Children choose one of eight games by turning a knob on a toy's chest, and this part is the knob's round body, turned by hand against a detent of about 20 mN m. Taking the fixed plate's face as datum, the plate has marks from 10.4 mm radius outward that must stay visible, and a mould-gate well at 7.2 mm radius, up to 3 mm across, whose stub must not scrape; a hub 6 mm across comes through the plate with its shoulder 0.2 mm above the face and a 4.4 mm spigot up to 1.2 mm. A wedge-shaped pointer, 17.6 mm long and 7.6 mm wide, sits on top with its underside 1.4 mm above the face, and 150,000 knobs are made a year.

The knob must join a hub below and a pointer above and still turn freely over the plate. It is moulded in ABS, which welds well by ultrasound, so neither joint needs a screw or glue.

Its radius is 9.7 mm, which leaves the marks clear. The underside runs 0.2 mm above the plate, and the top rises to 3 mm in the middle. A 4.45 mm hole centres it on the hub's spigot.

The pointer lies in a recess that is 0.1 mm larger all round, which places it for welding but does not touch its sides. Three small ridges on its floor melt into the pointer during welding. The detent's shaft sits in the pointer, so these welds carry the turning force when a child grips the round body: 20 mN m at 5.2 mm radius is 3.8 N, or about 0.6 MPa over three ridges of 4 x 0.5 mm, which is little for ABS. Underneath, a ring groove 0.3 mm deep, from 5.9 to 8.5 mm radius, passes over the gate's stub. It leaves 0.9 mm of material below the pointer.

CAD program (FreeCAD, mm):

```python
"""Dial dome."""

import FreeCAD as App
import Part
from FreeCAD import Vector

GAP = 0.1
DIRECTOR_W, DIRECTOR_H = 0.5, 0.35  # energy directors of the ultrasonic welds
DOME_R = 9.7
HUB_SPIGOT = 4.4
DOME_Z = 0.2
POINTER_Z = 1.4
DIAL_GATE_R = 7.2
GATE_WELL = 2.6
DOME_RELIEF = 0.3
UP = Vector(0, 0, 1)
AFT = Vector(0, 1, 0)


def director(middle, along, length):
    """A ridge on a level face. Ultrasound melts it into the mating piece, until the two faces meet; it is drawn as moulded."""
    along = Vector(along).normalize()
    side = UP.cross(along) * (DIRECTOR_W / 2)
    start = middle - along * (length / 2)
    profile = Part.makePolygon([start - side, start + side, start + UP * DIRECTOR_H, start - side])
    return Part.Face(profile).extrude(along * length)


def pointer_outline(z, grow=0.0):
    tip = Vector(0, DOME_R - 1.8, z)
    wedge = Part.makePolygon([tip, Vector(-3, 1.6 - DOME_R, z), Vector(3, 1.6 - DOME_R, z), tip])
    return Part.Face(wedge).makeOffset2D(0.8 + grow)


top = Vector(0, 0, 3)
rim = Vector(DOME_R - 0.1, 0, 1.2)
sides = Part.makePolygon([top, Vector(0, 0, DOME_Z), Vector(DOME_R, 0, DOME_Z), rim])
crown = Part.Arc(rim, Vector(DOME_R / 2, 0, 2.55), top).toShape()
profile = Part.Face(Part.Wire(sides.Edges + [crown]))
dome = profile.revolve(Vector(0, 0, 0), UP, 360)

dome = dome.cut(pointer_outline(POINTER_Z, GAP).extrude(UP * 3))
dome = dome.cut(Part.makeCylinder(HUB_SPIGOT / 2 + 0.025, 2 * POINTER_Z + 0.2, Vector(0, 0, -POINTER_Z - 0.1)))

# Groove that passes over the plate's gate
base = Vector(0, 0, DOME_Z)
groove = Part.makeCylinder(DIAL_GATE_R + GATE_WELL / 2, DOME_RELIEF, base).cut(
    Part.makeCylinder(DIAL_GATE_R - GATE_WELL / 2, DOME_RELIEF, base)
)
dome = dome.cut(groove)

# Energy directors under the pointer
directors = [director(Vector(0, 5.2, POINTER_Z), AFT, 4)]
directors += [director(Vector(s * 1.6, -5.2, POINTER_Z), AFT, 4) for s in (1, -1)]
dome = dome.fuse(directors).removeSplitter()

result = dome
Part.show(result)
```
